Please design the floor frame of a 0.9 m standing figure that weighs 0.83 kg.

Datum: the floor, midway between the legs; y runs backward. Two upright steel sockets, 12 mm outside, stand on the floor at x = ±56, y = 0, and are welded to your part. A hollow shoe cover surrounds each one, turned out 17° about the socket. Inside, along its own axis, it reaches 127 mm ahead and is 86 mm wide at most. Two gussets, 95 mm ahead of the socket and from 25 mm either side of the shoe's middle outward, rest on your part 5.5 mm above the floor. Behind 40 mm the cover's rim clears the same height.

The centre of mass lies 16 mm ahead and 460 mm up, or 38 mm ahead and 475 mm up when loaded. The figure must stand on an 8° slope. At worst each toe takes 12 N. Stay within 115 mm behind the sockets. Indoor use; 20,000 a year.

An 8° slope asks for floor contact 38 + 475 x tan 8° = 105 mm ahead and 49 mm behind. One bent steel wire gives that with little mass and no tool of its own. It starts at the inner side of one shoe, rounds the toe, runs back to the socket, wraps half round it and crosses behind the heels to the other side.

It touches the floor 120 mm ahead and 71 mm behind, which gives 9.8° loaded and 10.7° empty. The half loop's inner radius is the socket's 6 mm, so the weld can run along 19 mm.

The wire is 5.5 mm thick, so the gussets sit straight on it. At the weld, 12 N on a 114 mm lever is 1.37 N m, or 84 MPa in 16.3 mm³. The toe gives about 1.2 mm, more than half of it by twist, since the wire runs out beside the load; a 4 mm wire would give 4.2 mm and see 218 MPa, close to its yield of 235 MPa.

Toe bends have a 20 mm radius, heel bends 12 mm. Paint follows once the sockets are welded on.

CAD program (build123d, mm):

```python
"""Base frame."""

import math
from build123d import *

SIDES = (-1, 1)
LEG_X = 56
SHOE_SPLAY = 17
SHOE_LIFT = 0.5
BASE_WIRE, BASE_BEND_R, BASE_HEEL = 5.5, 12, (60, 71)
BASE_TOE, BASE_TOE_R = [(-31, -86), (-20, -123), (20, -123), (33, -75)], 20  # inside the shoe: outward and backward from the socket, along the shoe's own axes
BASE_LOOP_L = 12  # the legs of the half loop that is welded round each socket
SOCKET_D = 12


def rounded_line(points, radii):
    """Straights and arcs through corner points."""
    points, edges = [Vector(p) for p in points], []
    here = points[0]
    for before, corner, after, r in zip(points, points[1:], points[2:], radii):
        come, go = (corner - before).normalized(), (after - corner).normalized()
        cut = r * math.tan(math.radians(come.get_angle(go)) / 2)
        if (corner - come * cut - here).length > 0.001:
            edges.append(Edge.make_line(here, corner - come * cut))
        edges.append(Edge.make_tangent_arc(corner - come * cut, come, corner + go * cut))
        here = corner + go * cut
    return [*edges, Edge.make_line(here, points[-1])]


def bent_wire(points, radii, d):
    path = Wire(rounded_line(points, radii))
    with BuildPart() as wire:
        with BuildSketch(Plane(points[0], z_dir=Vector(points[1]) - Vector(points[0]))):
            Circle(d / 2)
        sweep(path=path)
    return wire.part


def both_sides(points, radii):
    """A wire's corners and radii from its right half, which ends short of the middle."""
    return [*points, *((-x, y, z) for x, y, z in points[::-1])], [*radii, *radii[::-1]]


SHOE_PLACES = {s: Pos(s * LEG_X, 0, SHOE_LIFT) * Rot(0, 0, s * SHOE_SPLAY) for s in SIDES}


def base_line():
    """Under each shoe the wire loops round the toe and half round the socket, where it is welded along 19; it crosses behind the heels."""
    wrap = (SOCKET_D + BASE_WIRE) / 2
    loop = [(BASE_LOOP_L, -wrap), (-wrap, -wrap), (-wrap, wrap), (BASE_LOOP_L, wrap)]
    points = [tuple((SHOE_PLACES[1] * Pos(u, v, BASE_WIRE / 2 - SHOE_LIFT)).position) for u, v in BASE_TOE + loop]
    return both_sides([*points, (*BASE_HEEL, BASE_WIRE / 2)], [BASE_TOE_R] * (len(BASE_TOE) - 1) + [wrap] * len(loop) + [BASE_BEND_R])


result = bent_wire(*base_line(), BASE_WIRE)
```
